A vacuum pump's oil pump sits on an iron plate inside the sump, with the oil between heights −13 and 31 from the shaft. The 17.97 mm shaft comes through at 1,440 rpm, anticlockwise seen from the plate, sealed by an 18×30×7 ring, and carries a sliding blade 20.9 × 3.9 × 4.9 mm in its end, 16 mm from the plate; a flat cover closes that side. Oil comes from an M8 strainer below and goes to the plate at (24, 0), right and up from the shaft. It needs a relief valve at 2.2 bar and a valve that opens at 1.5 bar and shuts at rest, both with 5 mm balls, M8 plugs and like springs of 1.07 N; cold oil must not drag the relief open. M4 screws pass at −27 and 13 across, −20 and 24 up, and 4 mm dowels at (0, ±21), inside an opening 70 mm wide that reaches 44 mm up. Yearly need: 3,000.

Everything fits in one block of 68 × 60 × 16 mm, milled from cast iron bar, with the face on the plate ground flat.

The pump's pocket is an oval of 21.24 × 21 mm, 5 mm deep and 1.45 mm below the shaft, so the blade always spans it with about 0.1 mm to spare. Behind it, 3.5 mm of wall remains to the seal's 30 mm seat.

Equal springs leave the seats to set the pressures: 1.07 N on 2.5 mm is 2.2 bar, and on 3 mm it is 1.5 bar. The two valves share one vertical line 24 mm right of the shaft, the relief below and the backflow valve above, with the delivery hole between them.

The upper plug seals on a copper washer, which is 11.5 mm across and needs 5.75 mm of flat on each side of that line. The block's corners are therefore rounded to only 3 mm, which leaves 7 mm on the right. A 6 mm radius would leave 4 mm: the washer would overhang the rounding by 1.75 mm, and air could leak in behind the shut backflow valve at rest.

The relief ball has a 6.8 mm room, which is also the M8 tap drill. That leaves 16.7 mm² round the ball against 4.9 mm² in the seat, so thick oil gets by. The other oil ways are short drillings and slots milled in the two faces, which cover and plate close.

The part in CadQuery (millimetres):

```python
"""Oil pump body. z = 0 lies on the front plate, with the seal; the pump is in the outer face.
The backflow valve stands above the delivery hole, and the relief valve hangs below it."""

from math import atan2, copysign, degrees, hypot, radians, tan
import cadquery as cq

PITCH = {3: 0.5, 4: 0.7, 5: 0.8, 6: 1, 8: 1.25}
CLEAR = {3: 3.4, 4: 4.5, 5: 5.5, 6: 6.6, 8: 9}


def square(half_x, half_y, x=0, y=0):
    return [(x + i * half_x, y + j * half_y) for i, j in ((-1, -1), (1, -1), (1, 1), (-1, 1))]


SEAL_LEAD = 0.8
DOWEL_FIT = 0.015
OIL_ENTRY = (24, 0)
OILER_W = 68
OILER_Z = (-28, 32)
OILER_T = 16
OILER_R = 3  # small, so that the backflow plug's washer lies wholly on the flat top
OILER_SCREWS, OILER_DOWELS, OILER_DOWEL = square(20, 22, x=-7, y=2), [(0, -21), (0, 21)], (4, 12)
OILER_SEAL, OILER_SEAL_DEPTH, OILER_THROAT = (18, 30, 7), 7.5, 18.07
OILER_OVAL = (21.24, 21)
OILER_OFFSET = 1.45
OILER_DEPTH = 5
OIL_PORT, OIL_PORT_SIZE, OIL_GROOVE, OIL_HOLE = (9, 3), (4, 3), (3, 1.5), 3
OIL_INTAKE, OIL_BEND, STRAINER_TAP = (-12, -17), (-17, OIL_PORT[1]), (8, 8)
OIL_DELIVERY, OIL_OUTLET, OIL_SPILL = (OIL_ENTRY[0], OIL_PORT[1]), (OIL_ENTRY[0], 12), [(OIL_ENTRY[0], -9), (37, -22)]
OIL_PLUG = (8, 10)
BACKFLOW_ROOM, RELIEF_ROOM = 5.6, 6.8  # wide round the relief ball, so that cold oil passes without dragging it open
BACKFLOW_SEAT, RELIEF_SEAT = (3, 7), (2.5, -1)  # diameter and height; like springs press on both


def bore(plane, spots, d, depth):
    """Holes that go in against the plane's normal, or along it if depth is negative."""
    return cq.Workplane(plane).pushPoints(spots).circle(d / 2).extrude(-depth)


def tap_drill(d, depth, pitch=None):
    """Diameter and depth of the drilled hole under a thread."""
    pitch = pitch or PITCH[d]
    return round(d - pitch + 0.01, 1), depth + 1.7 * pitch * (1 if depth > 0 else -1)


def tapped(plane, spots, d, depth, pitch=None):
    return bore(plane, spots, d, depth).union(bore(plane, spots, *tap_drill(d, depth, pitch)))


def channel(plane, start, end, width, depth):
    """A milled slot between two centres; depth as for bore()."""
    dx, dy = end[0] - start[0], end[1] - start[1]
    return (
        cq.Workplane(plane)
        .center((start[0] + end[0]) / 2, (start[1] + end[1]) / 2)
        .slot2D(hypot(dx, dy) + width, width, degrees(atan2(dy, dx)))
        .extrude(-depth)
    )


def seal_seat(d, depth):
    """The seat of a shaft seal, down from z = 0, with a lead-in of 30 degrees."""
    r = d / 2
    return (
        cq.Workplane("XZ")
        .polyline([(0, 0), (r + SEAL_LEAD * tan(radians(30)), 0), (r, -SEAL_LEAD), (r, -depth), (0, -depth)])
        .close()
        .revolve(360, (0, 0), (0, 1))
    )


def level(height, z):
    """A plane that looks up, with its origin over the shaft at z."""
    return cq.Plane(origin=(0, height, z), xDir=(1, 0, 0), normal=(0, 1, 0))


OILER_SIZE, OILER_MID = (OILER_W, OILER_Z[1] - OILER_Z[0]), sum(OILER_Z) / 2
SUCTION_PATH = [OIL_INTAKE, OIL_BEND, (-OIL_PORT[0], OIL_PORT[1])]
OILER_ENDS = [level(z, -OILER_T / 2) for z in OILER_Z]
VALVE_TAPS = [(OIL_PLUG[0], OIL_PLUG[1] + extra) for extra in (3, 1)]  # below and above

back = cq.Plane(origin=(0, 0, 0), xDir=(1, 0, 0), normal=(0, 0, 1))
face = cq.Plane(origin=(0, 0, -OILER_T), xDir=(1, 0, 0), normal=(0, 0, 1))
bottom, valve = OILER_ENDS[0], [(OIL_DELIVERY[0], 0)]
width, depth = OIL_PORT_SIZE

body = (
    cq.Workplane(back)
    .center(0, OILER_MID)
    .rect(*OILER_SIZE)
    .extrude(-OILER_T)
    .edges("|Z")
    .fillet(OILER_R)
    .cut(bore(back, OILER_SCREWS, CLEAR[4], OILER_T))
    .cut(bore(back, OILER_DOWELS, OILER_DOWEL[0] + DOWEL_FIT, OILER_T))
    .cut(seal_seat(OILER_SEAL[1], OILER_SEAL_DEPTH))
    .cut(bore(back, [(0, 0)], OILER_THROAT, OILER_T))
)
pump = (
    cq.Workplane(face)
    .center(0, -OILER_OFFSET)
    .ellipse(OILER_OVAL[0] / 2, OILER_OVAL[1] / 2)
    .extrude(OILER_DEPTH)
)
body = body.cut(pump)

# From the strainer to the pump, and on to the valves
body = (
    body.cut(bore(bottom, [(OIL_INTAKE[0], 0)], STRAINER_TAP[0], -STRAINER_TAP[1]))
    .cut(bore(bottom, [(OIL_INTAKE[0], 0)], tap_drill(*STRAINER_TAP)[0], OILER_Z[0] - OIL_INTAKE[1] - width / 2))
    .cut(bore(face, [OIL_INTAKE], width, -OILER_T / 2))
)
for ends in (SUCTION_PATH[:2], SUCTION_PATH[1:], (OIL_PORT, OIL_DELIVERY)):
    body = body.cut(channel(face, *ends, width, -depth))
body = body.cut(bore(face, [OIL_DELIVERY], OIL_HOLE, -OILER_T / 2 - 2))
for end, z, (d, seat), room, (thread, deep) in zip(
    OILER_ENDS, OILER_Z, (RELIEF_SEAT, BACKFLOW_SEAT), (RELIEF_ROOM, BACKFLOW_ROOM), VALVE_TAPS
):
    body = (
        body.cut(tapped(end, valve, thread, copysign(deep, z)))
        .cut(bore(end, valve, room, z - seat))
        .cut(bore(end, valve, d, z - OIL_DELIVERY[1]))
    )

# From the backflow valve to the front plate; from the relief valve back under the oil
body = (
    body.cut(bore(back, [OIL_OUTLET], OIL_HOLE, OILER_T / 2))
    .cut(channel(back, OIL_OUTLET, OIL_ENTRY, *OIL_GROOVE))
    .cut(bore(face, OIL_SPILL[:1], OIL_HOLE, -OILER_T / 2))
    .cut(channel(face, *OIL_SPILL, width, -depth))
)

result = body
```
